A field robot has a hollow cross beam that houses its motor electronics. This part closes the beam's top and serves as a load deck. Two are needed a year.

Datum: the middle of the deck; x is along travel, y across.
- Two upright walls, 5 thick, have their inner faces at x = ±307 and run to y = ±1,165. Their top edges have notches 40.3 wide and 5 deep at y = ±400, ±620, ±840 and ±1,060.
- An upright frame closes each end, flush with y = ±1,165.
- Two steel rails, 40 wide, are welded on top along x, with their outer faces at y = ±254. They bridge from wall to wall by themselves.
- A device of 100 kg may stand anywhere on the free deck.
- The part goes on after the walls and frames, and must find its place without a jig.
- Rain, soil and washing must stay out of the beam.

The deck has to locate itself, carry 1,000 N and keep water out. A single flat plate of S355, 5 mm thick, does all three. It is laser-cut, so the tabs cost nothing extra.

The body measures 613 x 2,330 and drops in between the walls, where the gap is 614. A body of 614 might jam there: it would leave nothing for cutting tolerance or for walls that their welds have drawn inward. The tabs measure 618 from tip to tip; the welds close the 0.5 mm on each side. Eight tabs on each long edge, 40 wide, enter the notches with 0.3 mm of play and fix the plate along y. They reach only 2 mm into the 5 mm walls, which leaves a 3 mm recess outside for weld metal. The plate's thickness equals the depth of the notches, so its top lies level with the walls.

If a strip only 300 wide carries the device at mid-span, the stress is 1,000 N × 614 mm / 4 over 1,250 mm³, or 123 MPa. That is well below the steel's 355 MPa. There are no holes, so the top needs no seal other than its welds.

CAD program (FreeCAD, mm):

```python
"""Deck plate."""

import FreeCAD as App
import Part
from FreeCAD import Vector

PLATE = 5
BEAM_L = 624
BEAM_W = 2344
TAB_W, TAB_SUNK, TAB_Y = 40, 3, [s * (400 + 220 * i) for s in (-1, 1) for i in range(4)]
GASKET_GAP = 2
BODY_PLAY = 1  # between the walls, both sides together; the welds close it
WALL_Y = BEAM_W / 2 - PLATE - GASKET_GAP


def tabbed_plate():
    body_l = BEAM_L - 2 * PLATE - BODY_PLAY
    tab_l = BEAM_L - 2 * TAB_SUNK
    body = Part.makeBox(body_l, 2 * WALL_Y, PLATE, Vector(-body_l / 2, -WALL_Y, 0))
    tabs = [
        Part.makeBox(tab_l, TAB_W, PLATE, Vector(-tab_l / 2, y - TAB_W / 2, 0))
        for y in TAB_Y
    ]
    return body.multiFuse(tabs).removeSplitter()


deck = tabbed_plate()

result = deck
Part.show(result)
```
